The positive terminal post of a battery cell needs an outside insulator that holds it in the lid, stops it turning and tells a fitter by touch which pole it is.

Datum: the lid's top face, on the post's axis.
- Post: 13.8 mm across up to +0.8 mm; then a hexagonal rim, 19 mm across flats with corners cut to 21.5 mm, up to +1.7 mm; then a 16 mm pad up to +3.1 mm. A busbar is laser-welded to the pad, which must stand clear.
- Lid: hole 15.6 mm; six blind pits, 3 mm across and 0.6 mm deep, evenly spaced on a 10.5 mm radius, the first on the lid's long axis.
- A rubber gasket fills the hole from -1 mm down.
- The label on the lid leaves a 25.3 mm round opening, with a slot 4.8 mm wide that reaches 15.4 mm from the axis at 135° to the long axis.

It must carry 6 Nm from post to lid, and the gasket's steady pull. Make 1,000,000 a year.

The post's rim is wider than its pad and its boss, so no closed ring could be slipped over it. The collar is therefore injected round the post. PPS with 40% glass withstands the heat of the busbar weld and creeps little under the gasket's pull.

The body is 24.5 mm across and 2.5 mm high. That leaves 0.8 mm of plastic above and below the rim, and the pad 0.6 mm clear. A neck 15.4 mm across goes 1 mm into the lid's hole, with a 0.8 mm wall round the post.

Six pegs, 2.8 mm across and 0.5 mm high, enter the pits without touching bottom. At 6 Nm each takes 95 N, about 70 MPa in bearing. Their 0.1 mm of play lets the post turn half a degree each way.

A lug 4 mm wide reaches 15 mm from the axis, 2.75 mm beyond the body, and marks the pole. Outer walls have 1° of draft.

The part in FreeCAD (millimetres):

```python
"""Positive collar. The upper insulator, moulded round the post's hexagon before either meets the lid."""

import math

import FreeCAD as App
import Part
from FreeCAD import Vector

SHOULDER = 204.5
HEIGHT = 207.2
PAD_D = 16
COLLAR_D, COLLAR_DROP = 24.5, 0.6
LUG_REACH, LUG_W, LUG_ANGLE = 15, 4, 135  # marks the positive pole
FILM = 0.1
PATCH_T = 0.3
DRAFT = 1
LID_T = 2
LID_HOLE = 15.6
PIT_D, PEG_H, PEG_PLAY = 3, 0.5, 0.1  # the collar's pegs, in blind pits of the lid
RIM_D, RIM_AF, RIM_T, RIM_GAP, KEYS, KEY_R = 21.5, 19, 0.9, 0.8, 6, 10.5
BOSS_D, PILOT_D = 13.8, 11
PLATE_T = 2.2
PLATE_BORE = 13
WELD_ROOM = 0.3
WELD_PLAY = 0.1  # on the diameter of a butt weld
SEAL_GAP = 1.4
SEAL_NECK = 1
EDGE_R = 0.2
CONNECTOR_T = 1.5
LID_TOP = SHOULDER - PATCH_T - FILM
LID_Z = LID_TOP - LID_T
PLATE_TOP = LID_Z - SEAL_GAP
COLLAR_H = HEIGHT - COLLAR_DROP - LID_TOP
CONNECTOR_Z = PLATE_TOP - PLATE_T - CONNECTOR_T


def revolved(profile, rounded=()):
    """A round piece from its half section (radius, height), with some corners rounded."""
    points = [Vector(r, 0, z) for r, z in profile]
    edges = []
    last = points[-1]
    for i, corner in enumerate(points):
        if i in rounded:  # square corners, never the last one
            back = (points[i - 1] - corner).normalize() * EDGE_R
            ahead = (points[i + 1] - corner).normalize() * EDGE_R
            middle = corner + (back + ahead) * (1 - math.sqrt(0.5))
            edges.append(Part.LineSegment(last, corner + back).toShape())
            edges.append(Part.Arc(corner + back, middle, corner + ahead).toShape())
            last = corner + ahead
        else:
            edges.append(Part.LineSegment(last, corner).toShape())
            last = corner
    return Part.Face(Part.Wire(edges)).revolve(Vector(0, 0, 0), Vector(0, 0, 1), 360)


def headed_post():
    """From the lid's top: pilot for the connector, spigot for the plate, boss, round rim and pad."""
    tip, seam, shoulder, top = (z - LID_TOP for z in (CONNECTOR_Z, PLATE_TOP - PLATE_T + WELD_ROOM, PLATE_TOP, HEIGHT))
    spigot, rim = (PLATE_BORE - WELD_PLAY) / 2, RIM_GAP + RIM_T
    return revolved([(0, tip), (PILOT_D / 2, tip), (PILOT_D / 2, seam), (spigot, seam), (spigot, shoulder),
                     (BOSS_D / 2, shoulder), (BOSS_D / 2, RIM_GAP), (RIM_D / 2, RIM_GAP), (RIM_D / 2, rim),
                     (PAD_D / 2, rim), (PAD_D / 2, top), (0, top)], rounded=[2, 6, 9, 10])


def make_post():
    length = HEIGHT - CONNECTOR_Z
    corner_r = RIM_AF / 2 / math.cos(math.pi / 6)
    corners = [Vector(corner_r * math.cos(math.radians(60 * i)), corner_r * math.sin(math.radians(60 * i)), -length)
               for i in range(6)]
    hexagon = Part.Face(Part.makePolygon(corners + corners[:1])).extrude(Vector(0, 0, 2 * length))
    return headed_post().common(hexagon)


def lug_section(inset, z):
    """Outline of the lug along +x, from the axis to its rounded end."""
    r = LUG_W / 4 - inset
    x, y = LUG_REACH - inset, LUG_W / 2 - inset
    d = r * (1 - math.sqrt(0.5))
    return Part.Wire([
        Part.LineSegment(Vector(0, -y, z), Vector(x - r, -y, z)).toShape(),
        Part.Arc(Vector(x - r, -y, z), Vector(x - d, -y + d, z), Vector(x, -y + r, z)).toShape(),
        Part.LineSegment(Vector(x, -y + r, z), Vector(x, y - r, z)).toShape(),
        Part.Arc(Vector(x, y - r, z), Vector(x - d, y - d, z), Vector(x - r, y, z)).toShape(),
        Part.LineSegment(Vector(x - r, y, z), Vector(0, y, z)).toShape(),
        Part.LineSegment(Vector(0, y, z), Vector(0, -y, z)).toShape(),
    ])


lug = True

inset = COLLAR_H * math.tan(math.radians(DRAFT))
collar = Part.makeCone(COLLAR_D / 2, COLLAR_D / 2 - inset, COLLAR_H)
collar = collar.makeFillet(EDGE_R, [e for e in collar.Edges if e.CenterOfMass.z > COLLAR_H - 0.01])

pieces = []
if lug:
    marker = Part.makeLoft([lug_section(0, 0), lug_section(inset, COLLAR_H)], True, True)
    pieces.append(marker.rotated(Vector(0, 0, 0), Vector(0, 0, 1), LUG_ANGLE))
pieces.append(Part.makeCylinder(LID_HOLE / 2 - PEG_PLAY, LID_T - SEAL_NECK, Vector(0, 0, SEAL_NECK - LID_T)))
for i in range(KEYS):
    angle = 2 * math.pi * i / KEYS
    pieces.append(Part.makeCylinder(PIT_D / 2 - PEG_PLAY, PEG_H,
                                    Vector(KEY_R * math.cos(angle), KEY_R * math.sin(angle), -PEG_H)))
collar = collar.multiFuse(pieces).removeSplitter()
collar = collar.cut(make_post()).removeSplitter()

result = collar
Part.show(result)
```
